A greenhouse robot runs on two steel pipes, 45 to 51 mm thick, and this body carries the tyre that rolls on one of them and keeps the robot on the track. Measured along the axle from the wheel hub's seat, outward positive, the pipe's centre is at -27.5; the hub is a 115.9 mm disc from 0 to +10 with six M6 threads on a 92 mm circle and a 56 mm boss behind it; the next wheel starts at +12; a fixed bearing housing of 58 mm diameter reaches out to -6, and the chassis plate's face lies at -74. The tyre, of polyurethane moulded on to the body, has a 128 mm bore, a 140 mm tread and runs from -67.5 to 0; the roller bears up to 970 N and 40 N m in damp air, and 200 are needed a year.

The bearing housing stands where a solid roller would be, so the body is a hollow drum that reaches back over it. It is turned from 6061-T6 bar, which does not rust in the damp, and its bolt circle is drilled on the mill.

- **Drum:** 128 mm outside for the tyre and 116 mm inside, a 6 mm wall. It starts at -68, 6 mm clear of the chassis plate.
- **Web:** 8 mm thick, with a 64 mm bore that clears the housing by 3 mm all round.
- **Hub seat:** a 116 mm recess, 10 mm deep, centres the roller on the hub's disc. At 40 N m the friction under each of the six screws passes on 40 / 0.046 / 6 = 145 N.
- **Flange:** 170 mm across, 15 mm above the tread. It begins at 0, and its edge leaves a 51 mm pipe about 8 mm of play. Its face slopes over 4 mm, which lets the pipe slide back to the tread.

CAD program (CadQuery, mm):

```python
"""Rail roller. z runs outward along the axle, and the hub's seat, the brief's 0, lies at z = 80."""

import cadquery as cq

CLEAR = {3: 3.4, 4: 4.8, 5: 5.8, 6: 7, 8: 9}  # clearance holes, ISO 273; coarse from M4 to M6, for folded and welded work
LEAD_IN = 0.5
TREAD_D, TREAD_AT, TREAD_END, RIM_D, RIM_END, RIM_LEAD, ROLLER_BORE = 140, 12, 80, 170, 90, 4, 64  # 51 pipes at 425 centres
HUB_D = 116
ROLLER_PCD = 92
ROLLER_BOLTS = 6
TYRE_T, ROLLER_WEB = 6, 8
DRUM_D, WEB_AT = TREAD_D - 2 * TYRE_T, TREAD_END - ROLLER_WEB

drum, rim = DRUM_D / 2, RIM_D / 2
hub, bore = HUB_D / 2, ROLLER_BORE / 2

# Outlines (r, z), both from the drum's open end to the rim
outside = [
    (drum - LEAD_IN, TREAD_AT),
    (drum, TREAD_AT + LEAD_IN),
    (drum, TREAD_END),
    (TREAD_D / 2, TREAD_END),
    (rim, TREAD_END + RIM_LEAD),
    (rim, RIM_END - 1),
    (rim - 1, RIM_END),
]
inside = [
    (hub + LEAD_IN, TREAD_AT),
    (hub, TREAD_AT + LEAD_IN),
    (hub, WEB_AT),
    (bore + LEAD_IN, WEB_AT),
    (bore, WEB_AT + LEAD_IN),
    (bore, TREAD_END - LEAD_IN),
    (bore + LEAD_IN, TREAD_END),
    (hub, TREAD_END),
    (hub, RIM_END - LEAD_IN),
    (hub + LEAD_IN, RIM_END),
]

roller = (
    cq.Workplane("XZ")
    .polyline(outside + inside[::-1])
    .close()
    .revolve(360, (0, 0, 0), (0, 1, 0))
)

# Screw holes through the web
screw_holes = (
    cq.Workplane("XY", origin=(0, 0, WEB_AT - 1))
    .polarArray(ROLLER_PCD / 2, 30, 360, ROLLER_BOLTS)
    .circle(CLEAR[6] / 2)
    .extrude(ROLLER_WEB + 2)
)

result = roller.cut(screw_holes)
```
